- Level tie between the two lower rails of a driverless sweeper's frame. One part serves three places; the foremost also carries the hinge of the trailing suction mouth.
- Datum: midway between the rails, at their centre height.
- Rails: mild steel box tube, 40 mm high and wide, with inner faces at 170 mm left and right.
- Mouth hinge: two pairs of 4 mm steel lugs under the part, centred 115 mm left and right. Their feet are 30 mm long fore and aft. The hinge axis is 45 mm below the datum.
- Worst load: the mouth snags while the machine pulls at full torque, 1.8 kN rearward at the hinge, shared by both pairs.
- Wet, gritty underside of an outdoor vehicle.
- 150 a year.

The lugs set the section. A 40 × 40 × 3 tube has 4.5 mm outside corners, which leaves a flat 31 mm wide, just enough for 30 mm lug feet. It is also level with the rails above and below, and comes from the same bar stock.

Strength is not critical. Each lug pair takes 0.9 kN, 55 mm from a rail, so the tube is bent by 49.5 Nm. Over a section modulus of 4,800 mm³ that is 10 MPa. The pull also acts 45 mm below the tube's axis, which twists each end with 40.5 Nm and adds 5 MPa of shear. Together that is about 13 MPa, against a yield strength of 235 MPa.

Mild steel S235 welds straight to the rails. The piece is sawn square to 340 mm, the distance between the rails' faces, and needs no holes: the lugs are welded on. It is powder coated with the finished frame, so the coating also covers the welds.

The model, in FreeCAD:

```python
"""Lower cross member. The origin is the brief's datum; y runs from the left rail to the right one, x rearward and z up."""

import FreeCAD as App
import Part
from FreeCAD import Vector

RAIL_X = 190
RAIL_W = 40
RAIL_WALL = 3


def make_bar(width, height, radius, length):
    """Bar along y, about its middle, with its long edges rounded."""
    bar = Part.makeBox(width, length, height, Vector(-width / 2, -length / 2, -height / 2))
    long_edges = [e for e in bar.Edges if e.BoundBox.YLength > length / 2]
    return bar.makeFillet(radius, long_edges)


def make_tube(width, height, wall, length):
    """Box tube along y, about its middle."""
    outer = make_bar(width, height, 1.5 * wall, length)
    inner = make_bar(width - 2 * wall, height - 2 * wall, 0.5 * wall, length)
    return outer.cut(inner)


CROSS_L = 2 * RAIL_X - RAIL_W


def make_cross_member(height):
    return make_tube(RAIL_W, height, RAIL_WALL, CROSS_L)


result = make_cross_member(RAIL_W)
Part.show(result)
```
